Each wheel leg of a field robot is turned by a geared motor beside it. This gear sits on the leg and takes that drive. Heights count up from the bearing ring on which it stands.

- Leg: 40 mm diameter, with a key 8 mm wide and 20 long that stands 3 mm proud.
- Pinion: module 2, 21 teeth, 20 degrees, from height 7 to 27, its axis 105 mm away.
- Screw heads on a 104 mm circle reach up to 7.
- A lock nut with a 50 mm face clamps down at 26.5.
- A magnetic ring, 62 × 80 × 2 mm, lies at height 25 and must run true to the leg.
- Case wall at 89 mm radius.
- Torque: 100 N m driving, 130 N m held; greased.
- Yearly need: 40.

The centre distance leaves no choice of teeth: 105 mm with a 21-tooth pinion of module 2 makes 84, and a 4:1 step. The tips run at 86 mm radius, 3 mm inside the wall.

I turn the blank from C45 and hob it. The held 130 N m is 1.55 kN at the teeth. On a 16 mm face that is about 110 MPa of bending at the root, which C45 takes without hardening. The face lies inside the pinion's 20 mm, with 2 mm to spare at each end.

A 9 mm hub lifts the toothed disc 2 mm clear of the screw heads. On top, a 61.95 mm pilot, 1.5 mm high, centres the magnetic ring and takes the nut. Six 36 mm holes lighten the disc. They leave 4.5 mm under the tooth roots and start 1 mm outside the ring.

The part in build123d (millimetres):

```python
"""Steering gear."""

import math
from functools import cache
from build123d import *

LEG_SEAT_D = 40
TAPER = (40, 68, 19)
UPPER_TAPER_Z = 717
GEAR_M = 2
GEAR_TEETH = 84
GEAR_FACE = 16
GEAR_HUB = 9
GEAR_Z = UPPER_TAPER_Z + TAPER[2]
GEAR_TOP = GEAR_Z + GEAR_HUB + GEAR_FACE
ANGLE_RING = (62, 80, 2)
RING_PILOT_H = 1.5
LEG_NUT_Z = GEAR_TOP + RING_PILOT_H
DOWN = (Align.CENTER, Align.CENTER, Align.MAX)
KEYS = {5: (5, 3, 2.3), 6: (6, 3.5, 2.8), 8: (7, 4, 3.3)}  # DIN 6885 by width: height, depth in the shaft, depth in the hub
FIT = 0.05


def sin(angle):
    return math.sin(math.radians(angle))


def cos(angle):
    return math.cos(math.radians(angle))


def polar(radius, angle):
    return radius * cos(angle), radius * sin(angle)


def circle_of(diameter, count, start=0):
    return [polar(diameter / 2, start + 360 * k / count) for k in range(count)]


def half_section(*corners, edge=0.5):
    """The half section of a round piece from (diameter, z) corners, with its outer edges chamfered."""
    points = [Vector(d / 2, z) for d, z in corners]
    turn = sum(a.cross(b).Z for a, b in zip(points, points[1:] + points[:1]))
    outline = []
    for a, b, c in zip(points[-1:] + points, points, points[1:] + points[:1]):
        into, out = b - a, c - b
        square = into.normalized().cross(out.normalized()).Z * math.copysign(1, turn) > 0.99
        if edge and square and b.X > 0 and min(into.length, out.length) > 2.1 * edge:
            outline += [b - into.normalized() * edge, b + out.normalized() * edge]
        else:
            outline.append(b)
    with BuildSketch(Plane.XZ) as section:
        Polygon(*(outline if turn > 0 else outline[::-1]), align=None)
    return section.sketch


def drill(d, depth, *places, on=Plane.XY):
    """Holes into the piece that is being built, from the plane on."""
    with Locations(*[on.location * Pos(p) for p in places or [(0, 0)]]):
        Cylinder(d / 2, depth, align=DOWN, mode=Mode.SUBTRACT)


def hub_keyway(d, width):
    Box(d / 2 + KEYS[width][2], width, 200, align=(Align.MIN, Align.CENTER, Align.CENTER), mode=Mode.SUBTRACT)


def involute(m, teeth, backlash, radius):
    """Half the angle of a 20 degree tooth at that radius."""
    base = m * teeth / 2 * cos(20)
    roll = math.acos(min(base / radius, 1))
    return math.degrees((math.pi / 2 - backlash / m) / teeth + math.tan(math.radians(20)) - math.radians(20) - math.tan(roll) + roll)


def spur_outline(m, teeth, backlash=0.1):
    tip, root = m * (teeth / 2 + 1), m * (teeth / 2 - 1.25)
    low = max(root + 0.1, m * teeth / 2 * cos(20))
    radii = (low, (low + tip) / 2, tip)
    with BuildSketch() as outline:
        with BuildLine():
            for k in range(teeth):
                at, step, foot = 360 * k / teeth, 360 / teeth, involute(m, teeth, backlash, low)
                rise, fall = ([polar(r, at + way * involute(m, teeth, backlash, r)) for r in radii] for way in (-1, 1))
                ThreePointArc(*rise)
                ThreePointArc(rise[-1], polar(tip, at), fall[-1])
                ThreePointArc(*fall)
                Polyline(fall[0], polar(root, at + foot), polar(root, at + step - foot), polar(low, at + step - foot))
        make_face()
    return outline.sketch


@cache
def make_steering_gear():
    top, crest, pilot = GEAR_HUB + GEAR_FACE, LEG_NUT_Z - GEAR_Z, ANGLE_RING[0] - FIT
    with BuildPart() as gear:
        extrude(Plane.XY.offset(GEAR_HUB) * spur_outline(GEAR_M, GEAR_TEETH), amount=GEAR_FACE, dir=(0, 0, 1))
        revolve(half_section((0, 0), (52, 0), (52, top - 1), (0, top - 1)), Axis.Z)
        revolve(half_section((0, top - 1), (pilot, top - 1), (pilot, crest), (0, crest), edge=0.3), Axis.Z)  # centres the angle ring
        revolve(half_section((0, 0), (LEG_SEAT_D + 1, 0), (LEG_SEAT_D + FIT, 0.5), (LEG_SEAT_D + FIT, crest), (0, crest), edge=0), Axis.Z, mode=Mode.SUBTRACT)
        drill(36, GEAR_FACE, *circle_of(118, 6, 30), on=Plane.XY.offset(top))
        hub_keyway(LEG_SEAT_D, 8)
    return gear.part


result = make_steering_gear()
```
